A vehicle door has a welded steel frame: an upright at the hinges and a rail at waist height. The lower half of its plastic skin still needs support near its edge. Take x forward from the rear axle and heights up the cage. The upright is 20 mm wide, centred at x = 928, and starts at 465 mm. The waist rail is at 1,020 mm. The skin's lower edge runs level at 354 mm, then slants up and rearward at 34° from the upright direction, parallel to the cage. The frame members' outer faces are flush, and the skin is glued to them. A knee may push the lower rear corner outward with 200 N. Two go into each vehicle, 400 a year.

What's missing is an edge member from the upright's foot round to the rear end of the waist rail. One bent tube does that with welds only at its ends, where separate pieces would need mitres at both corners.

I run it 50 mm inside the skin's edge, so its bottom run is centred at 404 mm. The front end rises to 510 mm beside the upright, at x = 908, and gets a long side weld. The rear end rises to 1,046 mm, just past the waist rail. The bends have radii of 60 and 127 mm.

The tube is 20 × 20 × 1.5 mm in S235, as deep as the upright, so its outer face comes flush for the adhesive. If the 526 mm bottom run carried the knee's 200 N alone, it would bend by 105 N·m and see about 180 MPa. The rear leg takes a share, so the real stress is lower.

Both open ends point up, so without a drain, wash from the coating line and condensation would stay in the bottom run and rust its 1.5 mm wall. A 6 mm hole through the underside of that run lets them out. It sits in the middle of the wall at x = 650, where the knee's load hardly stresses it.

The part in build123d (millimetres):

```python
"""Door bow."""

import math
from build123d import *

HOOP = [(348, 341, 190), (1079, 341, 200), (1420, 891, 380), (1180, 1324, 700), (775, 1613, 200), (-85, 1613, 290), (-140, 1067, 220)]  # corners of the centre line: x, v, bend radius
BOW_WALL = 1.5
DOOR_TUBE = 20
UPRIGHT_X = 928
DOOR_BOW_INSET, DOOR_BOW_R, DOOR_BOW_ENDS = 63, 60, (510, 1046)  # the bow follows the hoop, 50 inside the skin's edge; its front bend; the heights of its ends
DRAIN_D, DRAIN_X = 6, 650  # a hole in the underside of the bottom run, as both ends point up


def cos(a):
    return math.cos(math.radians(a))


def tan(a):
    return math.tan(math.radians(a))


def pierced(face, *holes):
    with BuildSketch() as s:
        add(face)
        add(holes, mode=Mode.SUBTRACT)
    return s.sketch.face()


def pad(width, height, corner, x=0, y=0):
    with BuildSketch() as s:
        with Locations((x, y)):
            RectangleRounded(width, height, corner)
    return s.sketch.face()


def box_section(w, h, wall, corner=None):
    corner = corner or 2 * wall
    return pierced(pad(w, h, corner), pad(w - 2 * wall, h - 2 * wall, corner - wall))


def inside_diagonal(inset, v):
    """x on a line so far inside the hoop's rear diagonal, at the height v."""
    return HOOP[0][0] + inset / cos(DIAGONAL_LEAN) - (v - HOOP[0][1]) * tan(DIAGONAL_LEAN)


def bow_path(out=0, ends=DOOR_BOW_ENDS):
    """The door bow's corners, or those of a line so far outside it."""
    inset, x = DOOR_BOW_INSET - out, UPRIGHT_X - DOOR_TUBE + out
    low = HOOP[0][1] + inset
    return [(x, ends[0], 0), (x, low, DOOR_BOW_R + out), (inside_diagonal(inset, low), low, HOOP[0][2] - inset), (inside_diagonal(inset, ends[1]), ends[1], 0)]


DIAGONAL_LEAN = math.degrees(math.atan2(HOOP[0][0] - HOOP[-1][0], HOOP[-1][1] - HOOP[0][1]))
DOOR_BOW, DOOR_BOW_TUBE = bow_path(), (DOOR_TUBE, DOOR_TUBE, BOW_WALL)
corners = DOOR_BOW
section = box_section(*DOOR_BOW_TUBE)

with BuildPart() as p:
    with BuildLine() as path:
        FilletPolyline(*[c[:2] for c in corners], radius=[c[2] for c in corners[1:-1]])
    start, heading = Vector(corners[0][:2]), Vector(corners[1][:2]) - Vector(corners[0][:2])
    with BuildSketch(Plane(start, Vector(0, 0, 1).cross(heading), heading)):
        add(section)
    sweep(path=path.line)
    with BuildSketch(Plane((DRAIN_X, corners[1][1], 0), z_dir=(0, -1, 0))):
        Circle(DRAIN_D / 2)
    extrude(amount=DOOR_TUBE, mode=Mode.SUBTRACT)  # from the tube's middle down through its lower wall

result = p.part
```
